Button cells are deadly if swallowed, and this cover is what keeps a toddler from them. It closes the sound unit in a toy robot's back, 40,000 a year.

Datum: the unit's deck, with u across, v up from the unit's centre, depth inward. The unit is 43 wide and 50.3 high with 4 mm corners. Below v = -22 a fixed sill stands 1.4 mm above the deck. Under it the deck has two windows, u = ±12.6 to ±17.9, v -23.9 to -17.7. Brass M2.5 inserts lie 3.2 mm deep at u = ±15.7, v = 16. The screws are M2.5 × 8 with a 1.8 mm neck under the head and 3.4 mm of thread at the tip; they must stay with the cover when undone.

Three cells, 11.6 mm in diameter, lie across at v 16, their tops 0.4 mm deep. A 28 mm speaker at v = -7.8 speaks out through 2.4 mm holes in the deck, one in the middle and 6, 12 and 18 on radii of 3.8, 7.4 and 11. Stay within 2 mm of the deck.

Two screws at the top and two hooks at the bottom hold the lid on all sides, with half the screws that four corners would need. The hooks are tongues that drop through the windows and reach 1.2 mm under the sill. They are on the lower edge only, so the lid fits one way.

It is ABS, injection moulded, 1.4 mm thick and so level with the sill. The parting steps down round the tongues.

- **Captive screws:** both holes are tapped M2.5. A screw is threaded through once; its 1.8 mm neck then turns free in the lid, and the thread can't fall back out.
- **Cells:** the lid's underside is 0.4 mm above them, so they can't leave their trough.
- **Sound:** 37 holes of 2.4 mm repeat the deck's pattern, so sound passes straight through.
- **Outline:** drawn in 0.3 mm from the unit's edge at the top and sides, and 0.5 mm short of the sill, so it drops in after the hooks.

The part in build123d (millimetres):

```python
"""Sound lid. It hooks under the unit's sill with two tongues, so it fits one way only, and boxes in the cells between its two captive screws.

x is the brief's u and z its v; y runs outward, with the deck at y = 25.1."""

import math
from build123d import *

DRAFT = 1
UNIT_W = 43
UNIT_H = 50.3
UNIT_WALL = 1.4
LID_Y = 26.5
SPEAKER_V = -7.8
GRILLE_D = 2.4
GRILLE = [(3.8, 6), (7.4, 12), (11, 18)]
CELL_V = 16
LID_SCREWS, LID_V, LID_TONGUE_US = [(-15.7, CELL_V), (15.7, CELL_V)], -21.5, (12.9, 17.6)  # LID_V: its lower edge
LID_SCREW_D = 2.5


def outline(corners, inset=0):
    """A closed wire through corners (u, v, radius), drawn in by inset all round."""
    points = [Vector(*c[:2]) for c in corners]
    hand = math.copysign(1, sum(a.cross(b).Z for a, b in zip(points, points[1:] + points[:1])))
    bends = []
    for before, at, after, corner in zip(points[-1:] + points, points, points[1:] + points[:1], corners):
        into, out = (at - before).normalized(), (after - at).normalized()
        turn = math.atan2(into.cross(out).Z, into.dot(out))
        at += Vector(0, 0, hand).cross(into + out).normalized() * (inset / math.cos(turn / 2))
        radius = max(corner[2] - inset * math.copysign(1, turn * hand), 0.3) if corner[2] else 0
        leg = radius * abs(math.tan(turn / 2))
        bends.append((at - into * leg, at + (out - into).normalized() * radius * (1 / math.cos(turn / 2) - 1), at + out * leg))
    edges = []
    for bend, following, corner in zip(bends, bends[1:] + bends[:1], corners):
        if corner[2]:
            edges.append(Edge.make_three_point_arc(*bend))
        edges.append(Edge.make_line(bend[2], following[0]))
    return Wire(edges)


def level(axis, at):
    """The sketch plane square to an axis: (y, z) on x, (x, z) on y, (x, y) on z."""
    return {"x": Plane.YZ.offset(at), "y": Plane.XZ.offset(-at), "z": Plane.XY.offset(at)}[axis]


def drafted(corners, axis, start, end, inset=0, draft=DRAFT):
    """An outline drawn along an axis from start, where it has its size, to end, where the draft has made it smaller."""
    narrowing = abs(end - start) * math.tan(math.radians(draft))
    return Solid.make_loft([level(axis, start) * outline(corners, inset), level(axis, end) * outline(corners, inset + narrowing)], ruled=True)


def turned(corners, axis="z", at=(0, 0, 0), inset=0):
    """A profile of (radius, station, corner radius), turned about an axis through at."""
    profile = Face(Plane.XZ * outline([(*c, 0)[:3] for c in corners], inset))
    place = {"x": Rot(0, 90, 0) * Rot(0, 0, 37), "y": Rot(-90, 0, 0) * Rot(0, 0, 37), "z": Rot(0, 0, 37)}[axis]
    return Pos(*at) * place * Solid.revolve(profile, 360, Axis.Z)


def rod(d, axis, start, end, at=(0, 0, 0), draft=0):
    """A round bar from start, where it has the diameter d, to end."""
    return turned([(0, start), (d / 2, start), (d / 2 - abs(end - start) * math.tan(math.radians(draft)), end), (0, end)], axis, at)


def frame(u0, u1, v0, v1, radius=0):
    return [(u0, v0, radius), (u1, v0, radius), (u1, v1, radius), (u0, v1, radius)]


def polar(radius, angle, corner=0):
    return radius * math.cos(math.radians(angle)), radius * math.sin(math.radians(angle)), corner


def unit_outline(inset=0):
    return frame(inset - UNIT_W / 2, UNIT_W / 2 - inset, inset - UNIT_H / 2, UNIT_H / 2 - inset, 4 - inset)


def grille(start, end):
    spots = [(0, 0, 0), *(polar(radius, 360 * k / count) for radius, count in GRILLE for k in range(count))]
    return [rod(GRILLE_D, "y", start, end, (u, 0, SPEAKER_V + v)) for u, v, _ in spots]


under, (*_, upper_right, upper_left) = LID_Y - UNIT_WALL, unit_outline(0.3)
tongue = [(under + 0.1, LID_V + 2.4, 0), (under + 0.1, LID_V + 0.1, 0), (under - 0.1, LID_V + 0.1, 0), (under - 0.1, LID_V - 1.2, 0), (under - 0.5, LID_V - 1.7, 0),
          (under - 1.4, LID_V - 1.7, 0), (under - 1.4, LID_V + 1.2, 0)]
with BuildPart() as lid:
    add(drafted([(upper_left[0], LID_V, 1), (upper_right[0], LID_V, 1), upper_right, upper_left], "y", under, LID_Y))
    add([drafted(tongue, "x", *(sign * u for u in LID_TONGUE_US), draft=0) for sign in (-1, 1)])
    add([*grille(under - 0.1, LID_Y + 1), *(rod(LID_SCREW_D, "y", under - 1, LID_Y + 1, (u, 0, v)) for u, v in LID_SCREWS)], mode=Mode.SUBTRACT)

result = lid.part
```
